The mains inlet of a vacuum pump's heater sits in a terminal box on a round steel casing. A hood forms the box's top and sides. This part closes the rest and carries the inlet.

Heights are from the hood's lower edge, distances from the casing's vertical axis.

- **Casing:** 200 mm outside diameter.
- **Hood:** 2 mm steel, 54 wide and 47 high inside, top corners 2 mm radius inside. Open below and at its outer end, at 143.
- **Inlet:** flange seat at 133, centre 26 up. Body 27.1 wide, 19.6 high. Flange 3 thick, two holes for M3 x 6 screws, 40 apart on a level line.
- The owner replaces the inlet from outside, without reach behind it.
- Plugging and unplugging: 60 N.
- No finger may reach the live tabs from below or in front.
- Earthed through the casing.
- About 110 °C, humid air.
- 400 a year.

Two sides of the box are open, the end and the underside. One L-shaped sheet closes both and saves the seam that two plates would need between them. At 400 a year, laser cutting and one press-brake bend need no special tooling.

DC01 steel folds easily to the 3 mm inside radius and welds to the casing and hood, which also earths the panel. Black paint protects it from the humid air.

Nobody can hold a nut behind the inlet, so its screws thread into the panel. That sets the 3 mm thickness: six turns of M3, where 2 mm would give four. Unplugging puts only 60 / 2 = 30 N on each screw.

The window is 27.5 x 20, which leaves 0.2 mm round the inlet's body. 

The panel is 53.8 wide, which leaves 0.1 mm a side in the hood for welding. The floor's inner edge is cut to a 100 mm radius to meet the casing.

The part in FreeCAD (millimetres):

```python
"""Box panel."""

import FreeCAD as App
import Part
from FreeCAD import Vector

WELD_PLAY = 0.2
SHEET_T = 2
CASING_D = 200
CASING_OPENING = 184
BOX_W = 58
BOX_H = 49
BOX_Z = 3
BOX_BEND = 2
PANEL_X = 133
PANEL_T = 3
MAINS_Z = 29
MAINS_CUT = (27.5, 20)
MAINS_PITCH = 40
PANEL_W, PANEL_H = BOX_W - 2 * SHEET_T - WELD_PLAY, BOX_H - SHEET_T
TOL = 0.01

# L-shaped sheet, with its bend rounded inside and outside
start = CASING_OPENING / 2
inside = PANEL_X - PANEL_T
points = [
    (start, 0),
    (PANEL_X, 0),
    (PANEL_X, PANEL_H),
    (inside, PANEL_H),
    (inside, PANEL_T),
    (start, PANEL_T),
    (start, 0),
]
section = Part.Face(Part.makePolygon([Vector(x, -PANEL_W / 2, z) for x, z in points]))
panel = section.extrude(Vector(0, PANEL_W, 0))
for x, z, radius in [(inside, PANEL_T, PANEL_T), (PANEL_X, 0, 2 * PANEL_T)]:
    bend = [e for e in panel.Edges if (e.CenterOfMass - Vector(x, 0, z)).Length < TOL]
    panel = panel.makeFillet(radius, bend)

# top corners
corners = [
    e for e in panel.Edges
    if e.CenterOfMass.z > PANEL_H - TOL and abs(e.CenterOfMass.y) > PANEL_W / 2 - TOL
]
panel = panel.makeFillet(BOX_BEND, corners)

panel = panel.cut(Part.makeCylinder(CASING_D / 2, BOX_H))

# mains socket
mains_z = MAINS_Z - BOX_Z
width, height = MAINS_CUT
opening = Part.makeBox(PANEL_T, width, height, Vector(inside, -width / 2, mains_z - height / 2))
opening = opening.makeFillet(2, [e for e in opening.Edges if e.BoundBox.XLength > PANEL_T / 2])
holes = [
    Part.makeCylinder(1.5, PANEL_T, Vector(inside, y, mains_z), Vector(1, 0, 0))  # M3
    for y in (-MAINS_PITCH / 2, MAINS_PITCH / 2)
]
for tool in [opening] + holes:
    panel = panel.cut(tool)

result = panel.removeSplitter()
Part.show(result)
```
